- The grip of a folding handle by which a 5 kg pipe crawler is lifted or hung on a hook. x forward, y left, z up from the floor under the middle axle; sizes are for the folded handle.
- Two side arms, 2 mm thick, join it at y ±38.3 with three M2.5 screws each, at x -18.5, -9 and 0.5, z 81. The arms run forward to the pivots.
- Folded, it rests on the tail's bevelled corners at x -130, y ±29.5, z 78.
- The hull's flanks are at y ±33.5 and the tyres' tops at z 70.
- It must stay inside a 120 mm pipe whose axis is at z 42.
- Load: 150 N at the middle of the grip, a 3 g snatch. The hook should find the middle by itself.
- Sewage, bare hands; 200 a year.

Folded, the bar has only the space between the hull and the pipe wall, so it's a flat U round the tail. I cut it from 6 mm 304 plate by laser. A bent rod would still need flats milled for the arms.

The legs' inner faces are at y ±34.3, 0.8 mm off the flanks, and the outer ones at ±40.3. With its top at z 84, the outer corner is 58 mm from the pipe's axis, inside the 60 mm radius. The bow's centre is placed so that its inner edge lands on both tail corners.

Where the arms lap on, the legs are thinned from 6 to 4 mm, so the 2 mm arms lie flush. That leaves 4 mm for each M2.5 thread. A notch of 4 mm radius, 2 mm deep, in the crown's inner edge centres the hook.

Straight from the laser, square edges can cut a bare hand, so the edges of bow, notch and legs are rounded to 0.5 mm. In the outline, the notch's lips and the inner corners of the legs' ends have a 1 mm radius. The folded bow lies about 0.3 mm lower on the tail's corners for it, which does no harm. Only the laps stay square, so that the arms lie on their full height; the 2 mm steps at the arms' ends are deburred.

The model, in OpenSCAD:

```openscad
// Handle bar.

$fn = 192;

HALF_W = 33.5;
DECK_Z = 84;
BEVEL = 10;
END_BEVEL = 4;
TAIL_X = -134;
ARM_T = 2;
BAR = 6;
BAR_Y = 34.3;
BAR_Z = 78;
BAR_END = 4.5;
LAP_X = -23;
NOTCH_R = 4;
NOTCH_DEPTH = 2;
EDGE_R = 0.5;  // for bare hands
CORNER_R = 1;
LAP_SCREWS_X = [-18.5, -9, 0.5];
ARM_Y = BAR_Y + BAR - ARM_T;
BOW_X = TAIL_X + END_BEVEL + sqrt(pow(BAR_Y, 2) - pow(HALF_W - BEVEL + DECK_Z - BAR_Z, 2));  // the bow lies on the tail block's corners
eps = 0.01;

// The notch's lips are arcs that touch both the bow's inside and the notch
notch_offset = BAR_Y + NOTCH_DEPTH - NOTCH_R;
lip_x = (pow(BAR_Y + CORNER_R, 2) - pow(NOTCH_R + CORNER_R, 2) + pow(notch_offset, 2)) / (2 * notch_offset);
lip_y = sqrt(pow(BAR_Y + CORNER_R, 2) - pow(lip_x, 2));
bow_angle = atan2(lip_y, lip_x);
notch_angle = atan2(lip_y, lip_x - notch_offset);

// Points on an arc; skip leaves out that many at each end
function arc(c, r, from, to, skip = 0) =
    let (n = max(4, ceil(abs(to - from) / 360 * $fn)))
    [for (i = [skip : n - skip])
        let (a = from + (to - from) * i / n)
        c + r * [cos(a), sin(a)]];

// The bar from above, counterclockwise, drawn in by d all round
function handle_bar_outline(d) =
    let (
        bow = [BOW_X, 0],
        notch = [BOW_X - notch_offset, 0],
        end_x = BAR_END - CORNER_R,
        outer_y = BAR_Y + BAR - CORNER_R,
        inner_y = BAR_Y + CORNER_R,
        r = CORNER_R - d
    )
    concat(
        arc(bow, BAR_Y + BAR - d, 90, 270),
        arc([end_x, -outer_y], r, 270, 360),
        arc([end_x, -inner_y], r, 0, 90),
        arc(bow, BAR_Y + d, 270, 180 + bow_angle),
        arc([BOW_X - lip_x, -lip_y], r, bow_angle, notch_angle, skip = 1),
        arc(notch, NOTCH_R + d, 180 + notch_angle, 180 - notch_angle),
        arc([BOW_X - lip_x, lip_y], r, -notch_angle, -bow_angle, skip = 1),
        arc(bow, BAR_Y + d, 180 - bow_angle, 90),
        arc([end_x, inner_y], r, -90, 0),
        arc([end_x, outer_y], r, 0, 90)
    );

module rounded_bar() {
    // [inset, height] up the rounded side
    levels = concat(
        [for (a = [-90 : 10 : 0]) [EDGE_R * (1 - cos(a)), BAR_Z + EDGE_R * (1 + sin(a))]],
        [for (a = [0 : 10 : 90]) [EDGE_R * (1 - cos(a)), BAR_Z + BAR - EDGE_R * (1 - sin(a))]]
    );
    n = len(handle_bar_outline(0));
    top = (len(levels) - 1) * n;

    polyhedron(
        points = [for (l = levels) for (p = handle_bar_outline(l[0])) [p[0], p[1], l[1]]],
        faces = concat(
            [[for (i = [0 : n - 1]) i]],
            [[for (i = [0 : n - 1]) top + n - 1 - i]],
            [for (k = [0 : n : top - n]) for (i = [0 : n - 1])
                [k + i, k + n + i, k + n + (i + 1) % n]],
            [for (k = [0 : n : top - n]) for (i = [0 : n - 1])
                [k + i, k + n + (i + 1) % n, k + (i + 1) % n]]
        ),
        convexity = 6
    );
}

difference() {
    rounded_bar();
    for (side = [0, 1]) mirror([0, side, 0]) {
        // The laps come after the rounding, and keep square edges under the arms
        translate([LAP_X, ARM_Y, BAR_Z - 1])
            cube([BAR_END - LAP_X + 1, BAR, BAR + 2]);
        for (x = LAP_SCREWS_X)
            translate([x, ARM_Y + eps, BAR_Z + BAR / 2])
                rotate([90, 0, 0])
                    cylinder(d = 2.5, h = BAR - ARM_T + 2 * eps);
    }
}
```
